This housing holds four equal gears, 84 mm over their teeth and 16 mm wide, that drive a belt infeed. Measure from its mounting face and centre line, with plus to the rear. Two upright shafts stand 152 mm from the face, 55 mm to either side. The motor's gear, hung from the lid, and an idler on a 15 mm stud stand 73.4 mm from it, 40 mm to either side, the idler at the rear. The gears run 15 to 31 mm above the underside, their end screws up to 36 mm. Under each shaft a column is centred by a 45 mm spigot 4 mm high and held by four M6 screws on a 62 mm circle. The mounting face meets a bracket with three M8 screws at -42, 20 and 92 mm and 8 mm dowels at -22 and 46 mm, 22 mm up. The infeed, up to 40 kg, hangs there and is lifted by hand. Forty a year, in flour dust.

Gear centres and column seats have to agree, so one piece should hold them all, and it should be light. At 40 a year a casting pattern doesn't pay. I mill the housing from 6061 plate, 210 x 210 x 44 mm, and bore the columns' and the stud's seats in one set-up.

The gear room is 176 x 198 mm and leaves 2 mm beside the gears' tips. Front and rear walls are 6 mm thick. They keep grease in and flour out, and they stiffen the floor, which carries the columns. With all 40 kg at the shafts, 152 mm out, floor and walls take 60 N m on a section modulus of 6200 mm3. That is 10 N/mm2, which is little for 6061. The wall at the mounting face is 26 mm, deep enough for blind M8 threads and dowels.

The floor is 8 mm. The columns' screw heads, 6 mm high, stand on it and end 1 mm below the gears. The room's corners have a radius of 30 mm, which a stout cutter can reach. They also leave metal for the lid's M5 screws and for an M8 grease hole at one front corner. Two 6 mm dowel holes locate the lid, and with it the motor's gear.

The part in CadQuery (millimetres):

```python
"""Gear housing. The origin is in the middle of the underside, with y to the rear; the mounting face is at x = 105.

SHAFT_X, MOTOR_X and HOUSING_X are measured from the middle of the machine.
"""

import math
import cadquery as cq

SIDES = (-1, 1)
PITCH = {3: 0.5, 4: 0.7, 5: 0.8, 6: 1, 8: 1.25, 10: 1.5, 12: 1.75}
CLEARANCE = {3: 3.4, 4: 4.5, 5: 5.5, 6: 6.6, 8: 9, 10: 11, 12: 14}
LEAD_IN = 0.5  # chamfer at the mouth of each H7 bore
MODULE = 2
SHAFT_X = -674
SHAFT_OUT = 55
INFEED_SHAFT = 15
HOUSING = (210, 210, 44)
HOUSING_X = -627
HOUSING_FLOOR = 8
GEAR_ROOM, GEAR_ROOM_X, GEAR_ROOM_R = (176, 198), -9, 30
HOUSING_BOLTS, HOUSING_DOWELS, HOUSING_BOLT_Z = (-42, 20, 92), (-22, 46), 22
GREASE_PLUG = (-86, 14)
LID_SCREWS = (190, 192)
LID_DOWELS = [(92, -65), (92, 65)]
COLUMN_PILOT = 45
COLUMN_HEAD_CIRCLE = 62
INFEED_TEETH = 40
MOTOR_OUT = 40
MOTOR_X = SHAFT_X + math.sqrt((MODULE * INFEED_TEETH) ** 2 - (SHAFT_OUT - MOTOR_OUT) ** 2)


def block(size, r):
    """A block that stands on z = 0, with upright edges of radius r."""
    return cq.Workplane("XY").box(*size, centered=(True, True, False)).edges("|Z").fillet(r)


def spun(profile):
    """The solid that a list of (radius, z) sweeps round the z axis."""
    return cq.Workplane("XZ").polyline(profile).close().revolve(360, (0, 0, 0), (0, 1, 0)).val()


def dowelled(d, depth):
    """A blind H7 bore, down from the origin."""
    r = d / 2
    return spun([(0, 0), (r + LEAD_IN, 0), (r, -LEAD_IN), (r, -depth), (0, -depth - 0.3 * d)])


def tapped(m, thread):
    """A blind tapped hole, down from the origin."""
    d = round(m - PITCH[m] + 0.01, 1)
    depth = thread + 2.5 * PITCH[m]
    return spun([(0, 0), (m / 2, 0), (m / 2, -thread), (d / 2, -thread), (d / 2, -depth), (0, -depth - 0.3 * d)])


def at_each(places, hole):
    """A copy of the hole at each point of a workplane."""
    return places.eachpoint(lambda loc: hole.moved(loc), True)


column_x = SHAFT_X - HOUSING_X
column_reach = COLUMN_HEAD_CIRCLE / math.sqrt(2) / 2
column_holes = [(column_x + i * column_reach, s * SHAFT_OUT + j * column_reach) for s in SIDES for i in SIDES for j in SIDES]

underside = cq.Workplane("XY")
top = cq.Workplane("XY", origin=(0, 0, HOUSING[2]))
mounting_face = cq.Workplane("YZ", origin=(HOUSING[0] / 2, 0, HOUSING_BOLT_Z))
front = cq.Workplane("XZ", origin=(0, -HOUSING[1] / 2, 0))

gear_room = block((*GEAR_ROOM, HOUSING[2]), GEAR_ROOM_R).translate((GEAR_ROOM_X, 0, HOUSING_FLOOR))
pilots = underside.pushPoints([(column_x, s * SHAFT_OUT) for s in SIDES]).circle(COLUMN_PILOT / 2).extrude(HOUSING_FLOOR)
infeed_bore = underside.pushPoints([(MOTOR_X - HOUSING_X, MOTOR_OUT)]).circle(INFEED_SHAFT / 2).extrude(HOUSING_FLOOR)

result = (
    block(HOUSING, 4)
    .cut(gear_room)
    .cut(pilots)
    .cut(infeed_bore)
    .faces("<Z").edges("%CIRCLE").filter(lambda e: e.radius() > 5).chamfer(LEAD_IN)
    .cut(underside.pushPoints(column_holes).circle(CLEARANCE[6] / 2).extrude(HOUSING_FLOOR))
    .cut(at_each(top.rarray(*LID_SCREWS, 2, 2), tapped(5, 12)))
    .cut(at_each(top.pushPoints(LID_DOWELS), dowelled(6, 11)))
    .cut(at_each(mounting_face.pushPoints([(y, 0) for y in HOUSING_DOWELS]), dowelled(8, 14)))
    .cut(at_each(mounting_face.pushPoints([(y, 0) for y in HOUSING_BOLTS]), tapped(8, 18)))
    .cut(front.pushPoints([GREASE_PLUG]).circle(8 / 2).extrude(-18))
)
```
